The front of a robot vacuum's deck needs a cover that also keeps the lid's hinge pins in place. All positions are from the robot's axis and the floor, y forward.

The lidar guard is a round tower at (0, 92.5), radius 43.1 mm at its foot and 43 at z 84. Its screw heads at (±48, 92.5) reach z 81.6. The lid, top at z 84, ends at y 75.6 and has a notch of radius 53 about the tower. Its pins lie at y 90, x ±81 to ±113, with their tops at z 81.7 in slots open above. The opened lid stops against this cover's rear edge.

The deck is at z 78. It has cups of 5.8 mm diameter, down to z 74, at (±79.5, 81), (±114.5, 81) and (±55, 128), for 2.2 mm screws from below. A ledge at z 82 runs at radius 152.6 to 154.7. The bumper's rim, radius 161.5, moves back 4 mm. Yearly need: 100,000.

This cover holds pins down and stops the lid, so its screws have to sit near the hinges. Four of the six bosses stand 17.5 mm to either side of the hinges' middles. They reach down into the cups, and the screws come from below, so none shows on top.

The plate is 2 mm of ABS, moulded, with its underside at z 82: 0.3 mm above the pins and clear of the guard's screw heads. An outer radius of 154.9 rests on the ledge and stays 2.6 mm from the bumper when that is pushed in. The hole of 43.5 leaves 0.5 mm round the tower.

A collar 8.8 mm wide runs round behind the tower and fills the lid's notch with a 0.7 mm seam. Nothing supports it at the back, so it gives when pressed there. I accept that, because the deck lies 4 mm below.

The part in OpenSCAD (millimetres):

```openscad
/* Front panel. */

$fn = 96;
eps = 0.01;

DRAFT = 1;
PILOT = 1.7; // for 2.2 thread-forming screws
BOSS = 2.5; // radius
TOP = 84;
PANEL_Z = 82;
PANEL_R = 154.9;
SEAM_Y = 76.3;
SEAM_GAP = 0.7;
TURRET = [0, 92.5];
NOTCH_R = 53;
TURRET_R = 43;
HINGE_X = 97;
PANEL_BOSSES = both([[HINGE_X - 17.5, 81], [HINGE_X + 17.5, 81], [55, 128]]);
PANEL_BOSS_Z = 74;
EDGE_R = 0.5; // round along the top edges

// Each point on the right, then on the left.
function both(points) = [for (p = points) for (side = [1, -1]) [side * p.x, p.y]];

// Quarter round from an upright wall at x to the top face; side: 1 bends toward +x, -1 toward -x.
function top_round(x, side) = [
    for (a = [0:7.5:90])
        [x + side * EDGE_R * (1 - cos(a)), TOP - EDGE_R + EDGE_R * sin(a)]
];

module disc(r) {
    rotate_extrude($fn = 360)
        polygon(concat([[0, PANEL_Z], [r, PANEL_Z]], top_round(r, -1), [[0, TOP]]));
}

module opening(r) {
    rotate_extrude($fn = 360)
        polygon(concat(
            [[0, PANEL_Z - eps], [r, PANEL_Z - eps]],
            top_round(r, 1),
            [[r + EDGE_R, TOP + eps], [0, TOP + eps]]
        ));
}

// Everything behind the seam.
module behind_seam() {
    translate([-200, 0, 0])
        rotate([90, 0, 90])
            linear_extrude(400)
                polygon(concat(
                    [[200, TOP], [200, PANEL_Z], [SEAM_Y, PANEL_Z]],
                    top_round(SEAM_Y, 1)
                ));
}

module plate() {
    difference() {
        union() {
            intersection() {
                disc(PANEL_R);
                behind_seam();
            }
            translate(TURRET) disc(NOTCH_R - SEAM_GAP);
        }
        translate(TURRET) opening(TURRET_R + 0.5);
    }
}

module boss() {
    h = PANEL_Z - PANEL_BOSS_Z + eps;
    translate([0, 0, PANEL_BOSS_Z])
        cylinder(h = h, r1 = BOSS, r2 = BOSS + h * tan(DRAFT));
}

// Pilot hole with a lead-in.
module pilot() {
    r = PILOT / 2;
    floor_z = PANEL_Z - 0.2;
    rotate_extrude()
        polygon([
            [0, PANEL_BOSS_Z - eps],
            [r + 0.4, PANEL_BOSS_Z - eps],
            [r + 0.4, PANEL_BOSS_Z],
            [r, PANEL_BOSS_Z + 0.5],
            [r - 0.04, floor_z],
            [0, floor_z]
        ]);
}

difference() {
    union() {
        plate();
        for (p = PANEL_BOSSES) translate(p) boss();
    }
    for (p = PANEL_BOSSES) translate(p) pilot();
}
```
